- Job: pull a drone's removable arm tight against its socket, by gloved hand, and stay tight under vibration. It stays on the arm when parted.
- Datum is the joint face. Inboard of it the socket has an external M52 x 1 thread from 0.7 to 7 mm.
- An O-ring, 53.2 mm outside, stands in a groove from 7 to 9 mm. A 54 mm shoulder begins at 9 mm.
- Outboard, the arm has a flange of 50.4 mm, 2 mm thick, then a neck of 46.8 mm. The arm's cover, 54 mm across, begins at 5 mm.
- The arm tries to tilt off the face with 10.3 N m.
- Rain, dirt and daily use.
- Needed: 600 a year.

Seen from the flange, this is a captive union nut. I turn it from 6061 tube and knurl the outside for a gloved grip.

It is 13.3 mm long, from 8.8 mm inboard to 4.5 mm outboard, so it fills the space between shoulder and cover with 0.2 and 0.5 mm to spare. A lip 2.5 mm thick, bored 47.2 mm, runs on the neck and overlaps the flange by 1.6 mm all round. Beside it a 2 mm wide recess clears the flange and gives the thread a run-out.

The M52 x 1 thread is 6.8 mm long, and about six turns engage. At the inner end the bore opens to 52.7 mm over 2 mm. There it squeezes the O-ring by 0.25 mm a side, and that drag resists loosening. It is friction only, not a lock.

The outside is 57 mm, which leaves 2.5 mm over the thread, with 0.6 mm chamfers for the hand.

CAD program (build123d, mm):

```python
"""Collar. A union nut, captive between the arm's flange and the arm's cover. Its knurl and thread are drawn plain."""

from build123d import *

COLLAR_D, COLLAR_FROM, COLLAR_TO, COLLAR_EDGE, LIP_D = 57, -8.8, 4.5, 0.6, 47.2
THREAD_D = 52
RELIEF_W = 2
LOCK_BORE = 52.7
FLANGE_T = 2


def turned(*profile):
    """The (r, z) outline revolved about z."""
    with BuildPart() as part:
        with BuildSketch(Plane.XZ):
            Polygon(*profile, align=None)
        revolve(axis=Axis.Z)
    return part.part


outer, thread, lip, lock, edge = COLLAR_D / 2, THREAD_D / 2, LIP_D / 2, LOCK_BORE / 2, COLLAR_EDGE

result = turned((lock + 0.3, COLLAR_FROM), (outer - edge, COLLAR_FROM), (outer, COLLAR_FROM + edge), (outer, COLLAR_TO - edge), (outer - edge, COLLAR_TO),
              (lip, COLLAR_TO), (lip, FLANGE_T), (thread + 0.1, FLANGE_T), (thread + 0.1, FLANGE_T - RELIEF_W), (thread, FLANGE_T - RELIEF_W),
              (thread, COLLAR_FROM + RELIEF_W), (lock, COLLAR_FROM + RELIEF_W), (lock, COLLAR_FROM + 0.3))
```
